For the middle finger of a posable robotic hand, design the bone between its middle and end joints. The datum is the middle joint's axis, X toward the fingertip, Y toward the palm side.

- The end joint is at X 22. Both pivots have 2.99 mm shanks.
- At each joint the link runs between two dry friction washers, 2 mm apart.
- Both neighbours carry a 2 mm stop pin, 4.5 mm from the joint's axis. The link must stop them when the finger is straight, and at 100° in the middle joint and 80° in the end joint.
- A plastic cover lies along the link's back and is held by one M1.6 screw from the side. It mustn't rock.
- A push of 30 N on the fingertip, 51 mm from the datum, forces the finger straight against its stops.
- Handled daily indoors; 20 a year.

With 2 mm between the washers, the link is a flat plate. It is laser-cut from 301 spring steel, then drilled, reamed and tapped in a jig, tumbled and passivated.

Each end is an eye of 3.2 mm radius with a 3.03 mm reamed bore. A stop pin reaches in to 3.5 mm from the axis, so it passes the eye with 0.3 mm to spare. Teeth on the rim catch it at both ends of travel. The stops are thus part of the outline and cost no extra piece. The push puts 30 x 51 / 4.5 = 340 N on the first one.

The back is one straight edge at Y −3.2, from eye to eye. The cover beds on all of it, so a single screw is enough. The palm side is drawn in to 2.8 mm.

The M1.6 thread sits halfway along, 1 mm toward the back. There and at the first bore the push gives 120 to 130 MPa, which is low for this steel.

The model, in CadQuery:

```python
"""Long finger mid link."""

import math
import cadquery as cq

PIVOT_M = 3
REAM_OVER = 0.03
BORE = PIVOT_M + REAM_OVER
MOUTH = 0.3
PIN = 2  # hardened dowels ISO 8734 m6
EYE_R = 3.2  # metal round a pivot
TOOTH_R, CORNER_R = 5, 1.1
SMALL_M = 1.6
LINK_T = 2
WAIST = 2.8
LENGTH = 22
MIDDLE_BEND, END_BEND = 100, 80


def turned(angle, x, y, about=(0, 0)):
    c, s = math.cos(math.radians(angle)), math.sin(math.radians(angle))
    return about[0] + x * c - y * s, about[1] + x * s + y * c


def outline(discs):
    """A line drawn taut, anticlockwise, round discs (x, y, radius); a negative radius gives a hollow corner."""
    normals = [
        math.atan2(b[1] - a[1], b[0] - a[0]) - math.acos((a[2] - b[2]) / math.dist(a[:2], b[:2]))
        for a, b in zip(discs, discs[1:] + discs[:1])
    ]

    def spot(disc, angle):
        return disc[0] + disc[2] * math.cos(angle), disc[1] + disc[2] * math.sin(angle)

    line = cq.Workplane("XY").moveTo(*spot(discs[0], normals[-1]))
    for k, disc in enumerate(discs):
        way = math.copysign(1, disc[2])
        sweep = way * (way * (normals[k] - normals[k - 1]) % math.tau)
        line = line.threePointArc(spot(disc, normals[k - 1] + sweep / 2), spot(disc, normals[k]))
        if k < len(discs) - 1:
            line = line.lineTo(*spot(discs[k + 1], normals[k]))
    return line.close()


def mouth(d):
    """Diameter of a bore's countersink."""
    return round(d + 2 * MOUTH, 1)


def rim(first, last, x=0):
    """Discs round a tongue's end, on which the stop pin runs between two teeth from one angle to the other."""
    tooth = [(3.4, 2, 1.2), (TOOTH_R, PIN / 2 + 0.3, 0.3), (4.35, PIN / 2 - CORNER_R, -CORNER_R)]
    return [
        *((*turned(first, out, -aside, (x, 0)), r) for out, aside, r in tooth),
        (x, 0, EYE_R),
        *((*turned(last, out, aside, (x, 0)), r) for out, aside, r in tooth[::-1]),
    ]


discs = [
    *rim(0, END_BEND, LENGTH)[:-1],
    (LENGTH - 4.8, WAIST + 1.2, -1.2),
    (5.6, WAIST + 1.2, -1.2),
    *rim(180 - MIDDLE_BEND, 180)[1:],
]

result = (
    outline(discs)
    .extrude(LINK_T)
    .faces(">Z")
    .workplane(origin=(0, 0, 0))
    .pushPoints([(0, 0), (LENGTH, 0)])
    .cskHole(BORE, mouth(BORE), 90)
    .pushPoints([(LENGTH / 2, -1)])
    .hole(SMALL_M)
)
```
